- Holds a sheet-metal battery tray and an axle bay apart where their upright walls are bolted together.
- Datum: the tray's underside, on the vehicle's centre line.
- Through it pass two M3 bolts at heights 10 and 30 mm on the centre line, and two 4 mm spring pins at height 20, 20 mm to either side. The pins alone locate the walls.
- Screw heads stand 3.5 mm out of the bay's wall at height 0, 30 mm to either side. They turn with the suspension and must not touch the tray.
- Both walls are flat between heights 4 and 36 mm.
- The joint carries 1.6 N m of bending.
- Wet grass and dust. 2,000 a year.

The turning screw heads set the thickness: 3.5 mm of head in a 5 mm gap leaves 1.5 mm of air. Acetal sheet of 5 mm does this without machining. It takes up hardly any water and needs no finish. The laser cuts outline and holes in one pass.

The plate is 48 x 30 mm with 3 mm corners. Set at mid-height, it covers heights 5 to 35, so it bears on flat wall and stays off both bends. Its width puts material all round the pins, which are 40 mm apart.

The bolt holes are 4.5 mm, the pin holes 5 mm. The pins must locate one wall on the other, so the spacer has to stay clear of them, or it could force them out of line. A 4 mm spring pin is 4.4 to 4.6 mm across until a hole squeezes it, and so it stands out of the first wall when the spacer goes on. For a hole like the bolts' that is up to 0.1 mm too big. A hole of 5 mm gives at least 0.4 mm of play and leaves 1.5 mm of plate beside it. The bending adds about 1.6 / 0.02 = 80 N to a bolt, which the plate's broad face takes easily.

The model, in OpenSCAD:

```openscad
// Tray spacer, drawn lying flat: x runs across the vehicle, y is up. The origin lies 20 mm above the tray's underside, on the face toward the tray.

$fn = 96;

tray_bolts = [10, 30];  // above the tray's underside; the heads lie in the bays, where a straight driver reaches them
tray_pins = [[-20, 20], [20, 20]];  // spring pins that locate a bay: y, and height
spacer = [48, 30, 5];
bolt_hole = 4.5;
pin_hole = 5;  // clear of the pins, which are up to 4.6 across until a hole squeezes them
tray_bolt_holes = [for (z = tray_bolts) [0, z]];
corner_radius = 3;

module holes(d, positions) {
    for (p = positions)
        translate([p[0], p[1] - (tray_bolts[0] + tray_bolts[1]) / 2])
            circle(d = d);
}

linear_extrude(spacer[2])
    difference() {
        offset(r = corner_radius)
            square([spacer[0] - 2 * corner_radius, spacer[1] - 2 * corner_radius], center = true);
        holes(bolt_hole, tray_bolt_holes);
        holes(pin_hole, tray_pins);
    }
```
